A 30 mm toothed belt has to stay on its pulley while it reverses. One guide is needed on each side of each pulley, 800 a year.

- It seats on a hub 50 mm in diameter, against the end of the teeth, which reach 62.5 mm in diameter.
- The hub stands 1.5 mm out from the teeth. A lip on its face is then rolled outwards to 52 mm over the guide.
- The belt's back runs at 65.7 mm in diameter.
- The pulley passes through a bore of 68 mm and turns inside it.
- A belt that wanders must be led back without its edge being cut.

The guide must stand above the belt's back at 65.7 mm and still pass a 68 mm bore. I take 67 mm, which leaves 0.65 mm over the belt and 0.5 mm to the wall.

It is a plain ring, turned from aluminium. Its thickness is 1.5 mm, the height of the hub, so the rolled lip closes flat on it. Over the teeth the inner face is flat. Outside them it flares back by 0.5 mm, so a wandering belt meets a slope and not a sharp edge. A 0.3 mm chamfer at the bore, on the tooth side, keeps the ring clear of the corner at the hub's root.

The part in CadQuery (millimetres):

```python
"""Pulley flange. z = 0 lies against the teeth and flares outside them, to lead the belt in."""

from math import pi
import cadquery as cq

SMALL_EDGE = 0.3
BELT_PITCH = 5
TEETH = 40
LEAD = TEETH * BELT_PITCH
PITCH_R = LEAD / (2 * pi)
PULLEY_R = PITCH_R - 0.57
PULLEY_HUB_D = 50
FLANGE_D = 67
FLANGE_T = 1.5
FLANGE_FLARE = 0.5

flange = (
    cq.Workplane("XZ")
    .polyline([
        (PULLEY_HUB_D / 2 + SMALL_EDGE, 0),
        (PULLEY_R, 0),
        (FLANGE_D / 2, FLANGE_FLARE),
        (FLANGE_D / 2, FLANGE_T),
        (PULLEY_HUB_D / 2, FLANGE_T),
        (PULLEY_HUB_D / 2, SMALL_EDGE),
    ])
    .close()
    .revolve(360, (0, 0, 0), (0, 1, 0))
)

result = flange
```
